The last gear of a robot's roll axis turns a hollow ductile iron shaft, whose seat is 140.03 mm across round a 104 mm bore. Datum is the face of the bearing cone that the gear is clamped against; a lock nut, 155 across, presses from the other side at 58 mm. The key is 20 wide, 50 long and stands 4.5 above the shaft.

The driving pinion has 17 teeth of module 3, each thinned by 0.02 mm, from 0 to 55 mm, at a centre distance of 160.5. Behind it, on the same pinion shaft, a wheel 158 mm across begins at 55 mm. The case wall lies 2 mm before the datum. Torque at the shaft is 1,380 N m continuous and 3,700 at peak, in both directions, in oil. Play must stay near 0.04 mm at the teeth. One goes into each of 400 robots a year.

The centre distance gives 90 teeth. At peak they carry 3,700 / 0.135 = 27 kN, which presses the flanks to about 1,450 MPa. Only a hard case bears that, so the gear is 16MnCr5, turned from a rolled ring, hobbed, case-hardened and ground. Each tooth is thinned by only 0.02 mm to keep the play small.

The neighbouring wheel reaches to within 81.5 mm of this gear's axis. The teeth therefore end at 54 mm, 1 mm short of it, and the hub that goes on to the nut is 156 across, which clears it by 3.5. At the front the teeth start at 2 mm, 4 mm off the wall, while the hub touches the bearing cone. That leaves a face of 52 mm.

The bore is 0.08 mm smaller than the seat, and the gear goes on warm. With friction of 0.12 the fit holds about 3.8 kN m, just over the peak; the key and the nut's clamping back it up.

CAD program (CadQuery, mm):

```python
"""Tube gear. Its z runs from the bearing cone to the lock nut; the datum, the cone's face, is at z = 182."""

import math
import cadquery as cq

TIGHT = 0.015  # on the radius of a pressed seat
SHRUNK = 0.04  # where a large wheel goes on warm, or a pin or pipe goes in chilled
KEYWAY_ROOM = 0.07  # on the width of a hub's keyway, DIN 6885 D10, so that the warm hub slides over its key


def polar(r, angle):
    return r * math.cos(math.radians(angle)), r * math.sin(math.radians(angle))


def toothed(module, teeth, backlash):
    """The outline of involute teeth, 20 degrees, with a tooth on +x."""
    pitch = module * teeth / 2
    tip, root = module * (teeth / 2 + 1), module * (teeth / 2 - 1.25)
    base = pitch * math.cos(math.radians(20))

    def involute(r):
        return math.sqrt((r / base) ** 2 - 1) - math.acos(base / r)

    def half(r):
        return math.degrees((math.pi * module / 2 - backlash) / (2 * pitch) + involute(pitch) - involute(r))

    step = 360 / teeth
    radii = [root, (root + tip) / 2, tip]
    path = cq.Workplane("XY")
    for k in range(teeth):
        near, far = ([polar(r, k * step + side * half(r)) for r in radii] for side in (-1, 1))
        path = path.lineTo(*near[0]) if k else path.moveTo(*near[0])
        path = (
            path.threePointArc(near[1], near[2])
            .threePointArc(polar(tip, k * step), far[2])
            .threePointArc(far[1], far[0])
        )
    return path.close()


CASE = (-266, -180, -150)  # gear case: rim, floor, front
REAR_BEARING = (140, 190, 32)
THINNED = 0.02  # off each tooth, if it is held closer than usual
MODULE, TEETH, GEAR_Z0, GEAR_Z1 = 3, 90, 184, 236  # the gears' z runs to the rear
RING_NUT = (130, 155, 25)
HUB_DIAMETER, HUB_Z0, HUB_Z1 = 156, -CASE[1] + 2, -CASE[0] - 1 - RING_NUT[2]
REAR_JOURNAL = REAR_BEARING[0] / 2 + TIGHT
BORE = 2 * REAR_JOURNAL - 2 * SHRUNK

# DIN 6885 A, on the +x side of a shaft
KEY_WIDTH, KEY_HEIGHT, KEY_SUNK = 20, 12, 7.5
KEY_REACH = BORE / 2 - KEY_SUNK + KEY_HEIGHT + 0.3

hub = cq.Workplane("XY", origin=(0, 0, HUB_Z0)).circle(HUB_DIAMETER / 2).extrude(HUB_Z1 - HUB_Z0)
keyway = cq.Workplane("XY", origin=(0, 0, HUB_Z0)).box(
    KEY_REACH, KEY_WIDTH + KEYWAY_ROOM, HUB_Z1 - HUB_Z0, centered=(False, True, False)
)

wheel = (
    toothed(MODULE, TEETH, THINNED)
    .extrude(GEAR_Z1 - GEAR_Z0)
    .translate((0, 0, GEAR_Z0))
    .union(hub)
    .cut(cq.Workplane("XY", origin=(0, 0, HUB_Z0)).circle(BORE / 2).extrude(HUB_Z1 - HUB_Z0))
    .faces("<Z or >Z")
    .edges(cq.selectors.RadiusNthSelector(0))
    .chamfer(0.5)
    .cut(keyway)
)

result = wheel
```
